Housing for a scanning stage's electronics, bolted to a base plate. Origin: front left lower corner, x right, y rear, z up.

- Base: four M6 bolts at x 44 and 94, y 45 and 95. A 2 mm floor lies below, with M2 screws at x 12 and 128, y 3.6 and 134.4.
- End plates: inner faces at x = 3 and 137; M2.5 screws at the same y, z 6 and 17.
- Board: top at z = 6.6, with 14 mm holes at (94, 44) and (94, 94). It goes in 2 mm to the rear, then slides forward.
- Front ports on the board, centre x, width x height: 64, 12 x 11; 85, 15.2 x 5.1; 105.5, 12.2 x 8.6, its plug with a latch on top.
- Front sockets M10, fitted from inside, with 13 mm flanges: x 23 and 43.5, z 12.5. Rear: M12 at x 68 and 110, M8 at x 89, z 11.25.

Indoors, handled; 40 a year.

At 40 a year the case is milled from one 6061-T6 block, hollowed from below. Both ends stay open for the end plates. It is 134 x 138 mm and reaches z = 22.5, with a 2 mm top and 2.5 mm front and rear walls.

M6 bolts would bend a 2 mm top, so four pillars carry their force to the floor. They are 11.5 mm thick, which lets the board's 14 mm holes shift by the 2 mm it needs. Above the board they widen to 14 mm, round counterbores 6.5 mm deep.

Corner blocks, 11.3 x 7 mm, take the screws of floor and ends. The end threads stop short of the floor threads, which would otherwise cross them. The flange of the socket at x = 23 reaches x = 16.5, so the radius between the front left block and the front wall is 2 mm, which runs out at x = 16.3. A 3.2 mm radius would run out at x = 17.5: the flange would ride up to 0.16 mm on it and sit askew. The 2 mm radius takes a 4 mm cutter, 18.5 mm deep.

Port openings have 0.75 mm of play all round, and the power port has a notch above it for the latch. The front and rear upper edges are chamfered 1 mm.

The model, in FreeCAD:

```python
"""Controller case."""

import FreeCAD as App
import Part
from FreeCAD import Vector

PITCH = {1.6: 0.35, 2: 0.4, 2.5: 0.45, 3: 0.5, 4: 0.7, 6: 1}
CLEAR = {2: 2.4, 2.5: 2.9, 3: 3.4, 4: 4.5, 6: 6.6}  # ISO 273, medium
COUNTERBORE = {2: 4.2, 2.5: 5, 3: 6, 4: 8, 6: 11}
CASE_W = 140
CASE_D = 138
CASE_H = 22.5
CASE_END, CASE_TOP, CASE_WALL, CASE_FLOOR, CASE_EDGE, CASE_R = 3, 2, 2.5, 2, 1, 2  # the radius ends short of the front left socket's flange
CASE_BOLTS, BOLT_SINK, BOSS_D, BOSS_H, STEM_D = [(x, y) for x in (44, 94) for y in (45, 95)], 6.5, 14, 9.5, 11.5
CORNER_L, CORNER_W = 11.3, 7  # screw blocks
CASE_END_SCREWS = [(y, z) for y in (3.6, CASE_D - 3.6) for z in (6, 17)]
CASE_FLOOR_SCREWS = [(x, y) for x in (12, CASE_W - 12) for y in (3.6, CASE_D - 3.6)]
LINK_SOCKETS, LINK_Z, LINK_HOLE = (23, 43.5), 12.5, 10.2
AXIS_SOCKETS, STOP_SOCKET, AXIS_Z = (68, 110), 89, 11.25
PCB_Z = 5
PCB_T = 1.6
PCB_TOP = PCB_Z + PCB_T
USB = dict(x=64, wide=12, high=11, deep=16.3)  # USB type B
IO = dict(x=85, wide=15.24, high=5.08, deep=8.5)  # pin socket, 2 x 6 ways at 2.54, without a latch
POWER = dict(x=105.5, wide=12.2, high=8.6, deep=12)  # pluggable terminal, 5.08 pitch
PORT_PLAY = 0.75
PORT_R = 1.6
POWER_NOTCH = (4, 2.5)
PX = Vector(1, 0, 0)
NX = Vector(-1, 0, 0)
PY = Vector(0, 1, 0)
NY = Vector(0, -1, 0)
PZ = Vector(0, 0, 1)
NZ = Vector(0, 0, -1)


def edges_along(shape, way):
    """The edges parallel to that way."""
    return [e for e in shape.Edges if abs(e.tangentAt(e.FirstParameter).dot(way)) > 0.99]


def drill(point, way, d, depth):
    """A hole into the face at that point, which looks that way."""
    return Part.makeCylinder(d / 2, depth, point, way * -1)


def tap(point, way, d, depth):
    """A blind thread, with its core hole two pitches deeper."""
    return [drill(point, way, d, depth), drill(point, way, d - PITCH[d], depth + 2 * PITCH[d])]


def counterbore(point, way, d, sink, depth):
    return [drill(point, way, CLEAR[d], depth), drill(point, way, COUNTERBORE[d], sink)]


def span(x0, x1, y0, y1, height, radius=0):
    """A block by its sides, standing on XY."""
    block = Part.makeBox(x1 - x0, y1 - y0, height, Vector(x0, y0, 0))
    if radius:
        block = block.makeFillet(radius, edges_along(block, PZ))
    return block


PORTS = [USB, IO, POWER]

left, right = CASE_END, CASE_W - CASE_END
case = span(left, right, 0, CASE_D, CASE_H - CASE_FLOOR).translated(Vector(0, 0, CASE_FLOOR))
case = case.makeChamfer(CASE_EDGE, [e for e in edges_along(case, PX) if e.CenterOfMass.z > CASE_H - 0.01])

depth = CASE_H - CASE_TOP - CASE_FLOOR
cavity = span(left + CORNER_L, right - CORNER_L, CASE_WALL, CASE_D - CASE_WALL, depth, CASE_R)
cavity = cavity.fuse(span(left, right, CORNER_W, CASE_D - CORNER_W, depth)).removeSplitter()
case = case.cut(cavity.translated(Vector(0, 0, CASE_FLOOR)))

bosses, holes = [], []
for x, y in CASE_BOLTS:
    top = Vector(x, y, CASE_H)
    bosses.append(Part.makeCylinder(BOSS_D / 2, BOSS_H, top, NZ))
    bosses.append(Part.makeCylinder(STEM_D / 2, CASE_H - CASE_FLOOR, top, NZ))
    holes += counterbore(top, PZ, 6, BOLT_SINK, CASE_H)
case = case.fuse(bosses).removeSplitter()

openings = []
for port in PORTS:
    half = port["wide"] / 2 + PORT_PLAY
    openings.append(span(port["x"] - half, port["x"] + half, PCB_TOP - PORT_PLAY, PCB_TOP + port["high"] + PORT_PLAY, CASE_WALL, PORT_R))
openings.append(span(POWER["x"] - POWER_NOTCH[0] / 2, POWER["x"] + POWER_NOTCH[0] / 2, PCB_TOP, PCB_TOP + POWER["high"] + PORT_PLAY + POWER_NOTCH[1], CASE_WALL, PORT_R))
front = App.Placement(Vector(0, CASE_WALL, 0), App.Rotation(PX, 90))
holes += [opening.transformed(front.toMatrix()) for opening in openings]
holes += [drill(Vector(x, 0, LINK_Z), NY, LINK_HOLE, CASE_WALL) for x in LINK_SOCKETS]

holes += [drill(Vector(x, CASE_D, AXIS_Z), PY, 12.2, CASE_WALL) for x in AXIS_SOCKETS]
holes.append(drill(Vector(STOP_SOCKET, CASE_D, AXIS_Z), PY, 8.2, CASE_WALL))
for y, z in CASE_END_SCREWS:
    holes += tap(Vector(left, y, z), NX, 2.5, 5.8)
    holes += tap(Vector(right, y, z), PX, 2.5, 5.8)
for x, y in CASE_FLOOR_SCREWS:
    holes += tap(Vector(x, y, CASE_FLOOR), NZ, 2, 4.7)
case = case.cut(holes).removeSplitter()

result = case
Part.show(result)
```
